We need fixed vertical fins for the top of a small aircraft's wing: one each side, the same part, 80 a year.

Datum: x aft, heights from the wing's chord plane. Each fin should give at least 45 cm² of side area, as far aft as its support allows. The wing below it is a symmetric section, 11% thick, with its leading edge at x 508 and its trailing edge at x 692.5.

Two upright 3 mm carbon rods hold it. One, at x 670, stands 18 above the chord plane. The other, at x 698, passes just behind the trailing edge and stands 44 above the plane. It also ties in the fin below.

Allow 3 N of side load in a gust. Weight matters, since the fins sit well behind the balance point.

To get its area far aft, the fin straddles the wing's trailing edge and reaches back to x 736. It is 83 high, with a chord of 80 at the root and 45 at the tip. That is about 52 cm² before the wing's share is cut out of the root.

The foot is cut to the wing's section, so it seats closely on the upper skin and round the trailing edge. The two rods stop the fin from turning and take the side load in 3.2 bores, which leave room for glue. The taller rod reaches past half the fin's height, so 3 N hardly bends the skin. A narrow vent beyond each bore takes surplus glue.

For lightness the inside is hollow, with a 0.9 skin; it is solid in the foot, round the rods and ahead of the front one. A closed hollow with a curved foot suits sintered PA12. The fin is printed standing on its root, so each layer is a whole section, and loose powder leaves through two slots in the foot.

CAD program (build123d, mm):

```python
"""Upper fin. The wing's chord plane, from which heights are given, lies at z = -22 here; y = 0 is the fin's middle plane."""

import math
from build123d import *

WING_SKIN = 0.9
BOND = 0.1
SLIP = 0.2
RUN = 0.3
LEAD_IN = 0.4
BORE_VENT = 2
WING = dict(x=433, sweep=0.354, chord=229, taper=0.21, thick=0.11, z=-22)
TRAILING_EDGE = 0.9  # blunt
FIN_Y = 212
FIN_X = 736
FIN_EDGE = 1.4
UPPER_FIN = 83
FIN_ROOT, FIN_TIP = (80, 7.2), (45, 5.4)  # chord, thickness
SLEEVE = 1.1
FIN_RIB_W = 20
PIN_D = 3
PIN_L = 36
FIN_PIN_X, FIN_ROD_X, FIN_ROD_Z, FIN_FLOOR, FIN_POWDER_X, FIN_POWDER = 670, 698, (-36, 44), 7, (684, 709), (9, 3.4)
Y = Vector(0, 1, 0)
FAR = 100  # reaches past any section


def place(origin, z_dir, x_dir=None):
    return Location(Plane(origin, x_dir=x_dir, z_dir=z_dir))


def block(x0, x1, y0, y1, z0, z1):
    return Solid.make_box(abs(x1 - x0), abs(y1 - y0), abs(z1 - z0), Plane((min(x0, x1), min(y0, y1), min(z0, z1))))


def rod(d, a, b):
    a, b = Vector(a), Vector(b)
    return Solid.make_cylinder(d / 2, (b - a).length, Plane(a, z_dir=b - a))


def turned(points, axis=Axis.Z):
    """A solid of revolution from an outline in the XZ plane."""
    return Solid.revolve(Face(Wire.make_polygon([(x, 0, z) for x, z in points])), 360, axis)


def bore(d, mouth, end, lead=LEAD_IN):
    """A hole with a lead-in chamfer at its mouth."""
    mouth, end = Vector(mouth), Vector(end)
    deep = (end - mouth).length
    return turned([(0, -0.2), (d / 2 + lead + 0.2, -0.2), (d / 2, lead), (d / 2, deep), (0, deep)]).moved(place(mouth, end - mouth))


def half_thick(s, chord, thick, edge=TRAILING_EDGE):
    """Half the thickness of a symmetric NACA four-digit section at the share s of its chord."""
    return 5 * thick * chord * (0.2969 * math.sqrt(s) - 0.126 * s - 0.3516 * s**2 + 0.2843 * s**3 - 0.1036 * s**4) + edge / 2 * s


def curve(points):
    return Edge.make_spline(points, parameters=list(range(len(points))))


def foil(lead, chord, thick, wall=0.0, edge=TRAILING_EDGE):
    """A wing section in the XZ plane; with a wall, the room inside it."""
    if not wall:
        shares = [(k / 10) ** 2 for k in range(11)]
        rise, fall = 0.14845 * thick * chord, half_thick(1, chord, thick, edge) - half_thick(0.998, chord, thick, edge)
        top, low = (Edge.make_spline([(lead + s * chord, 0, side * half_thick(s, chord, thick, edge)) for s in shares],
                                     [(0, 0, side * rise), (0.2 * chord, 0, side * 100 * fall)],
                                     parameters=list(range(11)), scale=False) for side in (1, -1))
        return Wire([top, Edge.make_line(top @ 1, low @ 1), low])

    def inner(s):
        slope = (half_thick(s + 0.001, chord, thick, edge) - half_thick(s - 0.001, chord, thick, edge)) / (0.002 * chord)
        return half_thick(s, chord, thick, edge) - wall * math.hypot(1, slope)

    first, last = (wall + 1.6) / chord, max(k / 500 for k in range(150, 500) if inner(k / 500) > 0.5)
    shares = [(math.sqrt(first) + (math.sqrt(last) - math.sqrt(first)) * k / 10) ** 2 for k in range(11)]
    top, low = (curve([(lead + s * chord, 0, side * inner(s)) for s in shares[::side]]) for side in (1, -1))
    return Wire([top, Edge.make_line(top @ 1, low @ 0), low, Edge.make_line(low @ 1, top @ 0)])


def station(plan, y):
    """Leading edge, chord and thickness of a lifting surface at y."""
    return plan["x"] + plan["sweep"] * y, plan["chord"] - plan["taper"] * y, plan["thick"]


def fin_body(height, h0, h1, wall=0.0):
    """A fin of that height (negative: downward), between two shares of it."""
    sections = []
    for share in (h0, h1):
        chord, width = (a + (b - a) * share for a, b in zip(FIN_ROOT, FIN_TIP))
        sections.append(foil(FIN_X - chord, chord, width / chord, wall, FIN_EDGE).moved(Pos(0, 0, WING["z"] + height * share) * Rot(90, 0, 0)))
    return Solid.make_loft(sections, ruled=True)


def fin_rods(height):
    """Where the pin and the rod enter a fin, and how far."""
    return (FIN_PIN_X, PIN_L / 2), (FIN_ROD_X, abs(FIN_ROD_Z[height > 0]))


height = UPPER_FIN
hollow = 0.98

z, toward = WING["z"], math.copysign(1, height)
lead, chord, thick = station(WING, FIN_Y)
saddle = Solid.extrude(Face(foil(lead, chord + 2 * RUN, thick, edge=TRAILING_EDGE + 3 * BOND).moved(Pos(0, -FIN_RIB_W / 2, z))), Y * FIN_RIB_W)
rods, wide = fin_rods(height), PIN_D / 2 + SLIP + SLEEVE
with BuildPart() as room:
    add(fin_body(height, FIN_FLOOR / abs(height), hollow, WING_SKIN))
    add([block(x - wide - ahead, x + wide, -FAR, FAR, z, z + toward * (reach + 1.5)) for (x, reach), ahead in zip(rods, (FAR, 0))],
        mode=Mode.SUBTRACT)
with BuildPart() as blade:
    add(fin_body(height, 0, 1))
    add([room.part, saddle], mode=Mode.SUBTRACT)
    add([bore(PIN_D + SLIP, (x, 0, z), (x, 0, z + toward * (reach + SLIP))) for x, reach in rods], mode=Mode.SUBTRACT)
    add([rod(BORE_VENT, (x, 0, z), (x, 0, z + toward * (reach + 2))) for x, reach in rods], mode=Mode.SUBTRACT)
    with BuildSketch(Plane.XY.offset(z)):  # powder holes
        with Locations(*[(x, 0) for x in FIN_POWDER_X]):
            SlotOverall(*FIN_POWDER)
    extrude(amount=toward * (FIN_FLOOR + 1), mode=Mode.SUBTRACT)

result = blade.part
```
